One plate closes each end of a Roots blower's air chamber and carries both shafts. One design serves both ends, 800 a year.

Datum: chamber face z 0, x from midway between the shafts, y up; shafts at x ±67.5 mm.

- Casing: two 198 mm bores; M12 threads at (±195, 0), (±120.7, ±121.2), (0, ±136); 10 mm dowels at (±189.1, 39.8). Sealant sticks the joint.
- Each shaft: 54 mm labyrinth, z 0 to 25; lip seal 50 × 72 × 8 from z 40; bearing carrier with 92 mm pilot down to z 53, 120 mm flange at z 80 and four M6 screws on 104 mm at 45°.
- Oil cover at z 80: M8 threads at (±138.9, ±79.9), (0, ±113); 6 mm dowels at (±153, 34.2).

Chamber pressure reaches 98 kPa; a bearing takes up to 6.4 kN radially. Splashed oil must feed the bearings but never reach the air. Damp plant rooms.

The plate must close the chamber, carry bearings and keep oil out of the air. Its pockets and waist suit a sand casting in grey iron, with the bearing seats machined in one set-up.

- **Joints:** air pushes with 0.098 N/mm² × 55,300 mm² = 5.4 kN, under 0.7 kN a bolt. Flange and cover rim stand 55 mm apart on a narrower waist, so the cover's screws go in from behind. Two M12 threads take jack screws that break the sealant.
- **Air:** a 54.3 mm throttle leaves 0.15 mm round the labyrinth. Leaking air then enters a 62 mm chamber and leaves through an 8 mm vent before it reaches the seal. The vent runs inside an 18 mm web, so it crosses the oil pocket closed.
- **Oil:** a V-shaped gutter above each housing catches splash. A 12 mm slot leads it between seal and bearing.
- **Housings:** 12 mm walls leave 3 mm of iron on both sides of the M6 threads.

CAD program (FreeCAD, mm):

```python
"""Side plate."""

import FreeCAD as App
import Part
from FreeCAD import Vector
from math import cos, radians, sin, sqrt, tan

CENTRES = 135  # shaft spacing
AXES = [(-CENTRES / 2, 0), (CENTRES / 2, 0)]
OVAL = 118
FLANGE_R = 150
BOLT_R, BOLT_ANGLES = 136, (0, 63)
DOWEL_ANGLE, DOWEL_D = 17, 10
PLATE_H, PLATE_FLANGE_T, WAIST_R = 80, 15, 90
WAIST_RIB_X, WAIST_RIB_T = 162, 10
RIM_R, RIM_T = 107, 10
EAR_CIRCLE_R, EAR_ANGLES, EAR_R, EAR_REACH = 113, (45,), 10, 15
PIN_R = 100
PIN_ANGLE = 20
PIN_D = 6
UNDERSIZE = 0.01
SEAT_D, SEAT_DEPTH = 24, 1.5  # spot faces
POCKET_R, POCKET_FLOOR, HOUSING_R, WEB_T = 80, 18, 58, 18
GUTTER_AT, GUTTER_W, GUTTER_RIB = 52, 12, 12  # a V over each housing catches the splash; a slot leads it behind the bearing
THROTTLE_D, THROTTLE_H, LANTERN_D = 54.3, 25, 62
VENT_D, VENT_H = 8, 32
SEAL, SEAL_H, GALLERY_H = (50, 72, 8), 40, 49  # DIN 3760; the oil gallery lies between seal and bearing
LEAD_IN = 1.2  # length of the lead-ins at seal and bearing seats
LEAD_DEEP = LEAD_IN * tan(radians(30))
CARRIER_D = 92
RETAINER_CIRCLE = 104
RETAINER_TAP = (6, 5, 13, 16)
PLATE_JACK = (12, 10.2)
M12_CLEAR = 13.5
M8_CLEAR = 9
UP = Vector(0, 0, 1)


def on_oval(radius, angle):
    """A place on the right half round of an oval."""
    return OVAL / 2 + radius * cos(radians(angle)), radius * sin(radians(angle))


def round_oval(radius, angles):
    """Places (x, y, outward angle) at top, bottom and the given angles in each quarter."""
    right = [(*on_oval(radius, a), a) for a in sorted({s * a for a in angles for s in (1, -1)})] + [(0, radius, 90)]
    return right + [(-x, -y, a + 180) for x, y, a in right]


def pair(x, y):
    return [(-x, y), (x, y)]


def on_circle(d, n, start, at=(0, 0)):
    return [(at[0] + d / 2 * cos(radians(start + 360 * k / n)), at[1] + d / 2 * sin(radians(start + 360 * k / n))) for k in range(n)]


BOLTS = [p[:2] for p in round_oval(BOLT_R, BOLT_ANGLES)]
EARS = [p[:2] for p in round_oval(EAR_CIRCLE_R, EAR_ANGLES)]
DOWELS = pair(*on_oval(BOLT_R, DOWEL_ANGLE))
PLATE_JACKS = pair(*on_oval(BOLT_R, -DOWEL_ANGLE))
PINS = pair(*on_oval(PIN_R, PIN_ANGLE))
RETAINER_HOLES = on_circle(RETAINER_CIRCLE, 4, 45)
RETAINER_SCREWS = [(ax + x, ay + y) for ax, ay in AXES for x, y in RETAINER_HOLES]


def outline(*corners):
    """A face of (radius, height) corners in the XZ plane; a third number rounds that right-angled corner."""
    points = [Vector(c[0], 0, c[1]) for c in corners]
    bends = []
    for i, p in enumerate(points):
        if len(corners[i]) == 3:
            radius = corners[i][2]
            back = (points[i - 1] - p).normalize()
            on = (points[(i + 1) % len(points)] - p).normalize()
            bends.append((p + back * radius, p + (back + on) * (radius * (1 - sqrt(0.5))), p + on * radius))
        else:
            bends.append((p, None, p))
    edges = []
    for i, (start, middle, end) in enumerate(bends):
        edges.append(Part.LineSegment(bends[i - 1][2], start).toShape())
        if middle is not None:
            edges.append(Part.Arc(start, middle, end).toShape())
    return Part.Face(Part.Wire(edges))


def turned(*corners):
    """A section of (radius, height) corners, revolved about z."""
    return outline(*corners).revolve(Vector(), UP, 360)


def oval(*corners):
    """A section of (radius, height) corners, led round the oval."""
    section = outline(*corners).rotated(Vector(), UP, 90).translated(Vector(OVAL / 2, 0, 0))
    straight = section.extrude(Vector(-OVAL, 0, 0))
    half = straight.fuse(section.revolve(Vector(OVAL / 2, 0, 0), Vector(0, 0, -1), 180))
    return half.fuse(half.rotated(Vector(), UP, 180)).removeSplitter()


def tapped(thread, core, thread_depth, drill_depth):
    """A blind tapped hole below z = 0."""
    return turned((0, 0), (0, -drill_depth), (core / 2, -drill_depth), (core / 2, -thread_depth), (thread / 2, -thread_depth), (thread / 2, 0))


def lobed(places, radius, reach, flare=12):
    """Round bosses at (x, y, outward angle), each flaring into the wall that lies within reach."""
    x, y = radius * sin(radians(flare)), radius * cos(radians(flare))
    root = y + (reach + x) * tan(radians(flare))
    boss = Part.Face(Part.Wire([
        Part.Arc(Vector(x, -y, 0), Vector(radius, 0, 0), Vector(x, y, 0)).toShape(),
        Part.LineSegment(Vector(x, y, 0), Vector(-reach, root, 0)).toShape(),
        Part.LineSegment(Vector(-reach, root, 0), Vector(-reach, -root, 0)).toShape(),
        Part.LineSegment(Vector(-reach, -root, 0), Vector(x, -y, 0)).toShape(),
    ]))
    return [boss.rotated(Vector(), UP, a).translated(Vector(px, py, 0)) for px, py, a in places]


def plate_body():
    body = oval((0, 0), (FLANGE_R, 0), (FLANGE_R, PLATE_FLANGE_T, 1.5), (WAIST_R, PLATE_FLANGE_T, 6),
                (WAIST_R, PLATE_H - RIM_T, 4), (RIM_R, PLATE_H - RIM_T, 1.5), (RIM_R, PLATE_H), (0, PLATE_H))
    ears = [boss.translated(Vector(0, 0, PLATE_H - RIM_T)).extrude(Vector(0, 0, RIM_T))
            for boss in lobed(round_oval(EAR_CIRCLE_R, EAR_ANGLES), EAR_R, EAR_REACH)]
    rib = Part.makeBox(2 * WAIST_RIB_X, WAIST_RIB_T, PLATE_H - 2, Vector(-WAIST_RIB_X, -WAIST_RIB_T / 2, 1))
    rib = rib.makeFillet(3, [e for e in rib.Edges if abs(e.Vertexes[0].Z - e.Vertexes[1].Z) > 1])
    return body.multiFuse(ears + [rib]).removeSplitter()


def rounded(core, distance, z):
    """The wire at a distance round a core of anticlockwise corners (x, y).

    A corner (x, y, centre, way) starts an arc about (centre, 0); way is 1 if the core lies inside the arc, -1 if outside.
    """
    sides = []
    for i, corner in enumerate(core):
        following = core[(i + 1) % len(core)]
        p, q = Vector(corner[0], corner[1], z), Vector(following[0], following[1], z)
        if len(corner) == 4:
            centre, way = Vector(corner[2], 0, z), corner[3]
            first, last = (p - centre).normalize() * way, (q - centre).normalize() * way
            middle = centre + (p + q - centre * 2).normalize() * ((p - centre).Length + way * distance)
        else:
            along = (q - p).normalize()
            first = last = Vector(along.y, -along.x, 0)
            middle = None
        sides.append((p, q, first, last, middle))
    edges = []
    for i, (p, q, first, last, middle) in enumerate(sides):
        start, end = p + first * distance, q + last * distance
        if middle is None:
            edges.append(Part.LineSegment(start, end).toShape())
        else:
            edges.append(Part.Arc(start, middle, end).toShape())
        turn = sides[(i + 1) % len(sides)][2]
        if (turn - last).Length > 1e-6:
            edges.append(Part.Arc(end, q + (last + turn).normalize() * distance, q + turn * distance).toShape())
    return Part.Wire(edges)


def pocket(core, corner):
    """A pocket with rounded corners, 1 degree of draft and a rounded floor."""
    draft = (PLATE_H - POCKET_FLOOR) * tan(radians(1))
    room = Part.makeLoft([rounded(core, corner, PLATE_H), rounded(core, corner - draft, POCKET_FLOOR)], True, True)
    return room.makeFillet(3, [e for e in room.Edges if e.CenterOfMass.z < POCKET_FLOOR + 0.1])


def plate_pockets():
    """The oil pockets round the two bearing housings; each has a web below it, and two ribs above that form its gutter."""
    corner = 5
    axis, end = CENTRES / 2, OVAL / 2
    # the walls, moved inward by the corner radius
    wall, housing, web = POCKET_R - corner, HOUSING_R + corner, WEB_T / 2 + corner
    gutter = GUTTER_AT - GUTTER_W / 2 + corner * sqrt(2)
    rib = GUTTER_AT - GUTTER_W / 2 - (GUTTER_RIB + corner) * sqrt(2)

    def slope(rise, radius, centre=0):
        """Where the line y = x + rise meets a circle about (centre, 0)."""
        x = (centre - rise + sqrt(2 * radius ** 2 - (centre + rise) ** 2)) / 2
        return x, x + rise

    foot = -sqrt(housing ** 2 - web ** 2)
    low_x, low_y = slope(rib, housing)
    high_x, high_y = slope(rib, wall, end - axis)
    gutter_x, gutter_y = slope(gutter, wall, end - axis)
    flat = GUTTER_AT + corner

    middle = pocket([
        (axis - web, -wall), (axis - web, foot, axis, -1), (axis - low_x, low_y), (axis - (wall - rib), wall),
        (-axis + (wall - rib), wall), (-axis + low_x, low_y, -axis, -1), (-axis + web, foot), (-axis + web, -wall),
    ], corner)
    outer = pocket([
        (axis + web, -sqrt(wall ** 2 - (axis + web - end) ** 2), end, 1), (axis + high_x, high_y),
        (axis + low_x, low_y, axis, -1), (axis + web, foot),
    ], corner)
    vee = pocket([
        (axis - (flat - gutter), flat), (axis + (flat - gutter), flat), (axis + gutter_x, gutter_y, end, 1),
        (end, wall), (axis - (wall - gutter), wall),
    ], corner)
    return [middle, outer, vee] + [room.mirror(Vector(), Vector(1, 0, 0)) for room in (outer, vee)]


def lead_in(d, z, way=-1):
    """Corners of a bore's mouth at z; the bore runs on that way."""
    return [(d / 2 + LEAD_DEEP, z), (d / 2, z + way * LEAD_IN)]


def hole(d, depth, x, y, z):
    """A round hole down from z."""
    return Part.makeCylinder(d / 2, depth, Vector(x, y, z - depth))


bore = turned((0, PLATE_H), *lead_in(CARRIER_D, PLATE_H), (CARRIER_D / 2, GALLERY_H), *lead_in(SEAL[1], GALLERY_H), (SEAL[1] / 2, SEAL_H),
              (LANTERN_D / 2, SEAL_H), (LANTERN_D / 2, THROTTLE_H), (THROTTLE_D / 2, THROTTLE_H), (THROTTLE_D / 2, 0), (0, 0))

# oil feed slots
w = GUTTER_W / 2
feed = Part.Face(Part.Wire([
    Part.LineSegment(Vector(-w, 0, GALLERY_H), Vector(w, 0, GALLERY_H)).toShape(),
    Part.LineSegment(Vector(w, 0, GALLERY_H), Vector(w, GUTTER_AT, GALLERY_H)).toShape(),
    Part.Arc(Vector(w, GUTTER_AT, GALLERY_H), Vector(0, GUTTER_AT + w, GALLERY_H), Vector(-w, GUTTER_AT, GALLERY_H)).toShape(),
    Part.LineSegment(Vector(-w, GUTTER_AT, GALLERY_H), Vector(-w, 0, GALLERY_H)).toShape(),
])).extrude(Vector(0, 0, PLATE_H - GALLERY_H))

plate = plate_body().cut(plate_pockets())
for x, y in AXES:
    plate = plate.cut(bore.translated(Vector(x, y, 0)))
    plate = plate.cut(feed.translated(Vector(x, y, 0)))
    plate = plate.cut(Part.makeCylinder(VENT_D / 2, WAIST_R, Vector(x, y, VENT_H), Vector(0, -1, 0)))  # leaking air leaves downward

holes = []
for x, y in BOLTS:
    holes.append(hole(M12_CLEAR, PLATE_FLANGE_T, x, y, PLATE_FLANGE_T))
    holes.append(hole(SEAT_D, SEAT_DEPTH, x, y, PLATE_FLANGE_T))
holes += [hole(DOWEL_D - UNDERSIZE, PLATE_FLANGE_T, x, y, PLATE_FLANGE_T) for x, y in DOWELS]
holes += [hole(PLATE_JACK[0], PLATE_FLANGE_T, x, y, PLATE_FLANGE_T) for x, y in PLATE_JACKS]
holes += [hole(M8_CLEAR, RIM_T, x, y, PLATE_H) for x, y in EARS]
holes += [hole(PIN_D - UNDERSIZE, RIM_T, x, y, PLATE_H) for x, y in PINS]
holes += [tapped(*RETAINER_TAP).translated(Vector(x, y, PLATE_H)) for x, y in RETAINER_SCREWS]

result = plate.cut(holes).removeSplitter()
Part.show(result)
```
